Design the inner half of the left shin of a walking toy robot. It joins the outer half on the shin's mid-plane; take sizes from there and from the knee axis.

At the knee, the thigh's cheek lies 19.8 mm out, on a round cap that is 27 mm across and ends 28 mm out, and carries an 8 mm axle. A stop lug on it, 7.2 to 10 mm from the axis, reaches in to 16.0 mm; it is 80° long, centred 10° behind straight down. The knee travels from -8 to 25°. A steel pin, 3 × 30 mm, lies across the mid-plane 10 mm behind the axis and carries a link 12 mm thick, whose slotted end reaches 15.4 mm past the pin.

The ankle is 76 mm below. The foot's face there is 29.0 mm out, with a 12.3 mm bore and an arc slot, 9.5 to 12.8 mm in radius and 98.6° long, centred 6° behind straight up. The ankle moves 28° and must stay where a hand puts it; a rubber ring of 12 mm bore and 2 mm cord is available.

One leg may carry 11 N. Stay within 45 mm of the mid-plane, clear of the other leg. Our moulds have no slides. We build 100,000 a year.

Two pivots and a link pin all point across the leg, so I pull the mould that way and form them directly, in ABS with 1.8 mm walls.

At the knee a hub ends 19.5 mm out, 0.3 mm short of the thigh. Its face is 3.6 mm thick, to bear the lug; the thigh's cap hides any sink there. It has an 8.3 mm bore and an arc slot for the thigh's lug, so the stop costs no extra piece. The link pin sits in a 3.1 mm bore, in a boss that starts 6.2 mm out and so leaves the link 0.2 mm.

At the ankle I turn the pivot round: a 12 mm stub points inwards into the foot. The seat round it lies 30.5 mm out, which leaves 1.5 mm for the 2 mm rubber ring. A quarter of squeeze gives the friction. A lug 70° long runs in the foot's 98.6° slot and allows the 28°. The ankle cap ends 39 mm out. If the stub's bore ran on to the cap's visible face, the plastic between it and the seat's rim would be 4.1 mm thick, and would leave a sink there. So that face has a recess 13 mm across, down to 32.3 mm out, and the stub's bore ends at 30.5 mm; that leaves about 1.8 mm all round. Any slight mark over the stub's own wall lies on the recess's floor. A lug that filled the foot's slot, 2.7 mm thick, would sink the same face: mine starts 11 mm from the axis instead of 9.8, which makes it 1.5 mm thick behind 2.9 mm of cap and still stops the foot. Three screws enter from this inner face.

The model, in build123d:

```python
"""Left shin inner."""

import math
from bisect import bisect
from collections import namedtuple
from functools import cache
from itertools import accumulate
from build123d import *

WALL = 1.8
DRAFT = 0.02
PIN_DRAFT, LEAST_DRAFT = 0.011, 0.009
FLANK = 0.06
END_DRAFT = 0.025
PLAY = 0.2
FAR = 66
SUNK = 2
SECTIONS = 20
WELL_D = 4.8
TUBE_D = 7.4
WELL_FLOOR = 3
BOSS_D = 4.4
SPIGOT = 1.2
PILOT_D = 1.75
PILOT_DEPTH, LONGEST_PILOT, PILOT_MOUTH = 9.5, 18, 1.85
CLEAR_D = 2.5
SHIN_LENGTH = 76
RANGES = dict(waist=(-20, 20), swing=(-30, 120), lift=(5, 85), elbow=(0, 85), thumb=(-15, 15), hip=(-25, 25), knee=(-8, 25), ankle=(-8, 20))
Form = namedtuple("Form", "way outside room pegs bores", defaults=(None, (), ()))


class Way(namedtuple("Way", "u v h origin", defaults=((0, 0, 0),))):
    def __call__(self, u, v, h):
        return Vector(self.origin) + Vector(self.u) * u + Vector(self.v) * v + Vector(self.h) * h

    def along_u(self):
        return Way(self.v, self.u, self.h, self.origin)

    def raised(self, h):
        return Way(self.u, self.v, self.h, tuple(self(0, 0, h)))


def sideways(side):
    return Way((0, 1, 0), (0, 0, 1), (side, 0, 0))


def join(*solids):
    add(list(solids), clean=False)


def cut(*solids):
    add(list(solids), clean=False, mode=Mode.SUBTRACT)


def polar(radius, angle, centre=(0, 0)):
    return centre[0] + radius * math.cos(math.radians(angle)), centre[1] + radius * math.sin(math.radians(angle))


def rect(u0, u1, v0, v1, r=0):
    return [(u0, v0, r), (u1, v0, r), (u1, v1, r), (u0, v1, r)]


def bar(a, b, width, r=0):
    side = (Vector(*b) - Vector(*a)).normalized().cross(Vector(0, 0, width / 2))
    return [(p[0] + k * side.X, p[1] + k * side.Y, r) for p, k in ((a, 1), (b, 1), (b, -1), (a, -1))]


def outline(way, corners, h, grow=0):
    """A closed wire at height h through corners (u, v, radius), offset outward by grow."""
    spots = [Vector(*c[:2]) for c in corners]
    hand = math.copysign(1, sum(a.cross(b).Z for a, b in zip(spots, spots[1:] + spots[:1])))
    bends = []
    for k, spot in enumerate(spots):
        a, b = (spot - spots[k - 1]).normalized(), (spots[(k + 1) % len(spots)] - spot).normalized()
        spot = spot + (a + b).cross(Vector(0, 0, hand)) * (grow / (1 + a.dot(b)))
        r = corners[k][2] if len(corners[k]) > 2 else 0
        if r:
            r, half = max(r + grow * math.copysign(1, a.cross(b).Z * hand), 0.15), math.acos(a.dot(b)) / 2
            bend = [spot - a * r * math.tan(half), spot + (b - a).normalized() * r * (1 / math.cos(half) - 1), spot + b * r * math.tan(half)]
        bends.append([way(p.X, p.Y, h) for p in (bend if r else [spot])])
    edges = []
    for bend, following in zip(bends, bends[1:] + bends[:1]):
        edges += [Edge.make_three_point_arc(*bend)] if len(bend) > 1 else []
        edges.append(Edge.make_line(bend[-1], following[0]))
    return Wire(edges)


def stack(way, corners, *levels):
    """An outline carried through levels (h, grow)."""
    return Solid.make_loft([outline(way, corners, h, grow) for h, grow in levels], ruled=True)


def pad(way, corners, h0, h1, grow=0, true_at=None, draft=DRAFT):
    """A drafted extrusion that narrows along the pull; it has the outline's size at true_at."""
    true_at = h0 if true_at is None else true_at
    return stack(way, corners, *((h, grow - draft * (h - true_at)) for h in (h0, h1)))


def pocket(way, corners, h0, h1=FAR, grow=0):
    """A drafted extrusion that widens along the pull: a recess in the outside, or a rib that stands in the room."""
    return pad(way, corners, h0, h1, grow, draft=-DRAFT)


def tie(way, at, toward, width=5):
    """A web from a screw's tube or boss to the wall beside it."""
    return pad(way, bar(at, polar(9, toward, at), width), 0.3, FAR, draft=-PIN_DRAFT)


def turned(way, at, *profile):
    """A solid of revolution about the pull through (radius, h); a third number bows the line to that point by so much."""
    spots = ([(0, profile[0][1])] if profile[0][0] else []) + list(profile) + ([(0, profile[-1][1])] if profile[-1][0] else [])
    place = lambda p: way(at[0] + p.X * 0.6, at[1] + p.X * 0.8, p.Y)
    edges = []
    for start, end in zip(spots[-1:] + spots, spots):
        a, b = Vector(*start[:2]), Vector(*end[:2])
        if len(end) > 2:
            edges.append(Edge.make_three_point_arc(place(a), place((a + b) / 2 + (b - a).normalized().cross(Vector(0, 0, end[2]))), place(b)))
        else:
            edges.append(Edge.make_line(place(a), place(b)))
    return Solid.revolve(Face(Wire(edges)), 360, Axis(way(*at, 0), way.h))


def taper(d):
    return PIN_DRAFT if d < 12 else END_DRAFT


def pin(way, at, d, h0, h1):
    """A round pad, d across at its tip h1."""
    return turned(way, at, (d / 2 + taper(d) * (h1 - h0), h0), (d / 2, h1))


def boss(way, at, d, h0, h1=FAR):
    """A round pocket or boss, d across at h0."""
    return turned(way, at, (d / 2, h0), (d / 2 + taper(d) * (h1 - h0), h1))


def rod(way, at, d, h0, h1):
    return turned(way, at, (d / 2, h0), (d / 2, h1))


def sector(way, at, radii, middle, half, h0, h1=FAR, lean=PIN_DRAFT):
    """Part of a ring, half degrees to either side of middle, that widens along the pull by lean."""
    ring = turned(way, at, (radii[1], h0), (radii[1] + lean * (h1 - h0), h1)) - turned(way, at, (radii[0] + lean, h0 - 1), (radii[0] - lean * (h1 + 1 - h0), h1 + 1))
    return ring & pad(way, [at, *(polar(3 * radii[1], middle + k * half, at) for k in (-1, 0, 1))], h0 - 0.5, h1 + 0.5, true_at=h0, draft=-lean)


def stop_slot(way, lug, limits, h0, h1):
    """The slot about the origin in which a lug (radii, middle, half) runs through a joint's range."""
    (r0, r1), middle, half = lug
    return sector(way, (0, 0), (r0 - 0.35, r1 + 0.35), middle - sum(limits) / 2, half + (limits[1] - limits[0]) / 2 + 0.3, h0, h1, -PIN_DRAFT)


def fair(rows, count=160):
    """Many rows on curves that pass through the given ones and never overshoot them."""
    steps = [math.dist(a[:4], b[:4]) for a, b in zip(rows, rows[1:])]
    rates = [[(q - p) / s for p, q in zip(a, b)] for a, b, s in zip(rows, rows[1:], steps)]
    slopes = [rates[0], *([2 * p * q / (p + q) if p * q > 0 else 0 for p, q in zip(a, b)] for a, b in zip(rates, rates[1:])), rates[-1]]
    starts, out = [0, *accumulate(steps)], []
    for i in range(count):
        run = starts[-1] * i / (count - 1)
        k = min(bisect(starts, run), len(steps)) - 1
        t, s = (run - starts[k]) / steps[k], steps[k]
        out.append([(1 + 2 * t) * (1 - t) ** 2 * a + t * (1 - t) ** 2 * s * p + t * t * (3 - 2 * t) * b + t * t * (t - 1) * s * q for a, b, p, q in zip(rows[k], rows[k + 1], slopes[k], slopes[k + 1])])
    return out


def row_at(rows, keys, key):
    k = min(max(bisect(keys, key), 1), len(keys) - 1)
    t = min(max((key - keys[k - 1]) / (keys[k] - keys[k - 1]), 0), 1)
    return [a + (b - a) * t for a, b in zip(rows[k - 1], rows[k])]


def inset_rows(rows, inset, open_ends):
    """The rows of the surface that lies inset inside these (outside, if negative)."""
    keys, pick = [r[0] for r in rows], min if inset > 0 else max
    first, last = (keys[k] + way * (-1 if is_open else inset) for k, way, is_open in ((0, 1, open_ends[0]), (-1, -1, open_ends[1])))
    out = []
    for key in keys:
        v = first + (last - first) * (key - keys[0]) / (keys[-1] - keys[0])
        near = [(row_at(rows, keys, v + abs(inset) * math.sin(t)), inset * math.cos(t)) for t in (k * math.pi / 24 for k in range(-12, 13))]
        u0, u1, h = (way * pick(way * r[i] - d for r, d in near) for i, way in ((1, -1), (2, 1), (3, 1)))
        own = row_at(rows, keys, v)
        shrink = [(u1 - u0) / (own[2] - own[1]), h / own[3]] * 2
        out.append([v, u0, u1, h, *(c * min(s, 1 - 0.35 * inset / max(c, 2)) for c, s in zip(own[4:], shrink))])
    return out


Skin = namedtuple("Skin", "rows soft crown", defaults=(0.66, 0.02))


@cache
def body(way, skin, inset=0, open_ends=(False, False), sunk=SUNK):
    """Half a sculpted body, lofted along v. A row is (v, u0, u1, height, then the width and height of the bevel at u0 and at u1),
    or (v, half width, height, bevel width, bevel height). soft blends the bevels; crown lifts the middle."""
    rows = fair(sorted(r if len(r) == 8 else (r[0], -r[1], r[1], r[2], *r[3:], *r[3:]) for r in skin.rows))
    middle, length = (rows[0][0] + rows[-1][0]) / 2, (rows[-1][0] - rows[0][0]) / 2
    rows = inset_rows(rows, inset, open_ends) if inset else rows
    run = [0, *accumulate(math.hypot(b[0] - a[0], max(abs(q - p) for p, q in zip(a[1:4], b[1:4]))) for a, b in zip(rows, rows[1:]))]
    sections = []
    for k in range(SECTIONS):
        v, u0, u1, h, a0, b0, a1, b1 = row_at(rows, run, run[-1] * k / (SECTIONS - 1))
        drop = skin.crown * (u1 - u0 - a0 - a1)
        corners = [Vector(*c) for c in ((u0 - FLANK * sunk, -sunk), (u0 + FLANK * (h - b0), h - b0), (u0 + a0, h - drop), (u1 - a1, h - drop), (u1 - FLANK * (h - b1), h - b1), (u1 + FLANK * sunk, -sunk))]
        poles = [corners[0]]
        for i in range(1, 5):
            before, after = (corners[i] + (corners[j] - corners[i]) * skin.soft / 2 for j in (i - 1, i + 1))
            poles += [before + Vector(0, drop * skin.soft * (i == 3)), corners[i], after + Vector(0, drop * skin.soft * (i == 2))]
            poles += [Vector((u0 + a0 + u1 - a1) / 2, h)] * (i == 2)
        spots = [way(p.X, v - END_DRAFT * p.Y * (v - middle) / length, p.Y) for p in [*poles, corners[-1]]]
        knots = [0] * 3 + list(range(len(spots) - 2)) + [len(spots) - 3] * 3
        sections.append(Wire([Edge.make_bspline(spots, knots, 3), Edge.make_line(spots[-1], spots[0])]))
    return Solid.make_loft(sections)


def hollow(way, skin, wall=WALL, open_ends=(False, False)):
    return body(way, skin, wall, open_ends, SUNK - 1)


def below(way, h=0):
    return pad(way, rect(-500, 500, -500, 500), h - 100, h, draft=0)


def wells(way, spots):
    return [boss(way, at, WELL_D, WELL_FLOOR) for at in spots]


def well_tubes(way, spots):
    return [boss(way, at, TUBE_D, 0.1) for at in spots]


def well_holes(way, spots):
    return [turned(way, at, (BOSS_D / 2 + 0.4, -0.5), (BOSS_D / 2 + 0.1, 0.4), (BOSS_D / 2 + 0.1, SPIGOT), (CLEAR_D / 2, SPIGOT), (CLEAR_D / 2, WELL_FLOOR + 0.5)) for at in spots]


def bosses(way, spots, h=-SPIGOT):
    return [boss(way, at, BOSS_D, h) for at in spots]


def pilots(way, spots, h=-SPIGOT, depth=PILOT_DEPTH):
    return [pin(way, at, PILOT_D - 0.1, h - 0.3, h + depth) for at in spots]


def cored_pilots(way, spots, floors, h=-SPIGOT):
    """Pilots that run on to their floors, close under the wall, so that no boss is solid."""
    return [turned(way, at, (PILOT_MOUTH / 2, h - 0.3), (PILOT_MOUTH / 2 - LEAST_DRAFT * (floor - h), floor)) for at, floor in zip(spots, floors)]


def spigots(way, spots):
    return tuple(boss(way, at, BOSS_D, -SPIGOT, 0) - turned(way, at, (PILOT_D / 2 + 0.4, -SPIGOT - 0.1), (PILOT_D / 2 + 0.12, 0.1)) for at in spots)


def screw_room(way, spots, has_wells, floors=None, reach=0):
    """Adds the tubes or bosses of a half's screws to the room that is being built."""
    if has_wells:
        cut(*well_tubes(way, spots))
        if not reach:
            join(*well_holes(way, spots))
    else:
        cut(*bosses(way, spots, reach - SPIGOT))
        join(*(cored_pilots(way, spots, floors, reach - SPIGOT) if floors else pilots(way, spots, reach - SPIGOT)))


LINK_OFFSET = 10
LINK_ROD_D = 3
KNEE_CAP_D = 27
KNEE_CHEEK = 19.8
AXLE_D = 8
KNEE_LUG = ((7.2, 10), 280, 40)  # a stop lug's radii, direction and half span
OUTER_AXLE_D = 10.6
LINK_W = 12
LINK_PIN_LENGTH = 30
ANKLE = (0, -SHIN_LENGTH)
SHIN = Skin(((-73, -41, 26, 32.5, 9, 11, 6, 7), (-66, -38, 29, 32, 9, 11, 8, 9), (-52, -34, 31, 30, 8, 10, 10, 11), (-35, -32, 28, 27, 7, 8, 10, 10), (-20, -32.5, 21.5, 24.5, 6, 7, 7, 7), (-7.5, -34.5, 20, 24.5, 6, 6, 5, 5), (-4.5, -33, 19, 23.5, 6, 6, 5, 5)), 0.22, 0.015)
SHIN_TONGUE = [(-29.5, -9), (-30.6, 3, 20), (-25, 17, 2), (-6, 10), (-6, -9)]
KNEE_HUB = [(-10, -12), (13.5, -12), (13.5, 1.2, 4), (7, 9, 6), (-10, 9, 6)]
TONGUE_HALF, KNEE_WINDOW = 14.5, 7  # the window reaches further down the calf, for the link's slot
SHIN_LUG, LUG_HALF = (-40.5, -66), 11
SHIN_SCREWS, SHIN_FLOORS = [SHIN_LUG, (20.5, -50), (-20.5, 9)], (9.4, LONGEST_PILOT, 13)
CALF_PAD, CALF_PAD_RISE = rect(17, 45, -33, -16), 0.8
SHIN_DIMPLES = [((20.5, -50), 8), ((18.5, -41.5), 4)]
ANKLE_CAP_D, ANKLE_CAP_TOP, ANKLE_CHEEK = 38, 39, 29.3
ANKLE_AXLE_D, ANKLE_CORD, ANKLE_GAP, ANKLE_LUG = 12, 2, 1.5, ((11, 12.5), 90, 35)  # an O-ring on each side is squeezed a quarter; the lug is thin, so that the cap doesn't sink


@cache
def shin_form(side):
    way, inner = sideways(side), side < 0
    r, top, hub = ANKLE_CAP_D / 2, ANKLE_CAP_TOP, KNEE_CHEEK - 0.3
    with BuildPart() as outside:
        join(body(way, SHIN))
        join(body(way, SHIN, -CALF_PAD_RISE, sunk=1.5) & stack(way, CALF_PAD, (-3, 0), (11, -0.3), (13.5, -1.2), (14.5, -3)))
        cut(turned(way, (0, 0), (KNEE_CAP_D / 2 + 1, hub - 0.3), (KNEE_CAP_D / 2 + 4, hub + 6)), pocket(way, [(8, -4), (24, -14.5), (30, 0)], -3))
        join(pad(way, SHIN_TONGUE, -1.5, TONGUE_HALF), stack(way, KNEE_HUB, (-1.2, 0), (hub - 1, -0.4), (hub, -1.2)))
        join(stack(way, rect(SHIN_LUG[0] - 6.5, SHIN_LUG[0] + 7, SHIN_LUG[1] - 6.8, SHIN_LUG[1] + 6.8, 6), (-1.5, 0), (LUG_HALF - 1, -0.3), (LUG_HALF, -1.2)))
        join(pin(way, ANKLE, ANKLE_CAP_D - 8, ANKLE_CHEEK - 8, ANKLE_CHEEK), turned(way, ANKLE, (r + 0.1, ANKLE_CHEEK - 1), (r, top - 5), (r - 4.5, top - 0.4), (r - 5.5, top), (11, top), (9.5, top - 1.6), (8, top - 1.2), (1, top - 0.3)))
        cut(*(boss(way, at, d, 15, 35) - body(way, SHIN, 0.6, sunk=1) for at, d in SHIN_DIMPLES))
        cut(boss(way, ANKLE, ANKLE_AXLE_D + 1, ANKLE_CHEEK - 0.3 + ANKLE_GAP + WALL))  # cores the ankle's seat from outside, one wall above the stub's bore
        cut(below(way), *(wells(way, SHIN_SCREWS) if inner else ()))
    with BuildPart() as room:
        join(hollow(way, SHIN, WALL, (True, False)))
        cut(turned(way, (0, 0), (KNEE_CAP_D / 2 + 2, hub - 2), (KNEE_CAP_D / 2 + 6, hub + 6)), pocket(way, [(6.5, -5.2), (26, -18), (30, 0)], -3))
        join(pad(way, SHIN_TONGUE, -0.8, TONGUE_HALF - 1.6, -1.6), pad(way, rect(-26, -5, -14, 0), -0.7, TONGUE_HALF - 1.8), pad(way, [(-8.2, -14), (11.6, -14), (11.6, 0.5, 2), (6, 7.2, 4), (-8.2, 7.2, 4)], -0.6, hub - WALL))
        join(pad(way, rect(-12, -5.5, -3, 6.7), -0.55, TONGUE_HALF - 1.5))
        join(pad(way, [(-12, 3), (-12, 14), (24, 14), (24, -10), (16, -19), (0, -19)], -0.5, KNEE_WINDOW))
        join(pad(way, rect(SHIN_LUG[0] - 4.6, SHIN_LUG[0] + 12, SHIN_LUG[1] - 4.6, SHIN_LUG[1] + 4.6, 4), -0.4, LUG_HALF - 2))
        join(pin(way, ANKLE, ANKLE_CAP_D + 1, -0.3, ANKLE_CHEEK))
        join(turned(way, ANKLE, (r - 1.6, ANKLE_CHEEK - 2), (r - 2, top - 5.8), (r - 5.4, top - 2.9)))
        cut(turned(way, ANKLE, (ANKLE_AXLE_D / 2 - 0.1, ANKLE_CHEEK - 7), (ANKLE_AXLE_D / 2 + 0.1, top)), boss(way, ANKLE, ANKLE_AXLE_D + 2 * ANKLE_CORD + 0.4, ANKLE_CHEEK - 0.3 + ANKLE_GAP))
        cut(sector(way, ANKLE, *ANKLE_LUG, ANKLE_CHEEK - 2.6, top), boss(way, (0, 0), 24, hub - 3.6))
        cut(boss(way, (LINK_OFFSET, 0), 6.6, LINK_W / 2 + PLAY))
        if inner:
            cut(tie(way, SHIN_SCREWS[2], 70))
        screw_room(way, SHIN_SCREWS, inner, SHIN_FLOORS)
        join(stop_slot(way, KNEE_LUG, RANGES["knee"], hub - 4.1, hub + 0.5))
        join(pin(way, ANKLE, ANKLE_AXLE_D - 3.8, ANKLE_CHEEK - 8, ANKLE_CHEEK - 0.3 + ANKLE_GAP), pin(way, (0, 0), (AXLE_D if inner else OUTER_AXLE_D) + 0.3, 10, hub + 1), rod(way, (LINK_OFFSET, 0), LINK_ROD_D + (0.1 if inner else 0.03), 5, LINK_PIN_LENGTH / 2 + 0.1))
    return Form(way, outside.part, room.part, () if inner else spigots(way, SHIN_SCREWS))


form = shin_form(-1)

with BuildPart() as piece:
    add(form.outside)
    if form.room:
        cut(form.room)
    if form.pegs:
        join(*form.pegs)
    if form.bores:
        cut(*form.bores)

result = piece.part
```
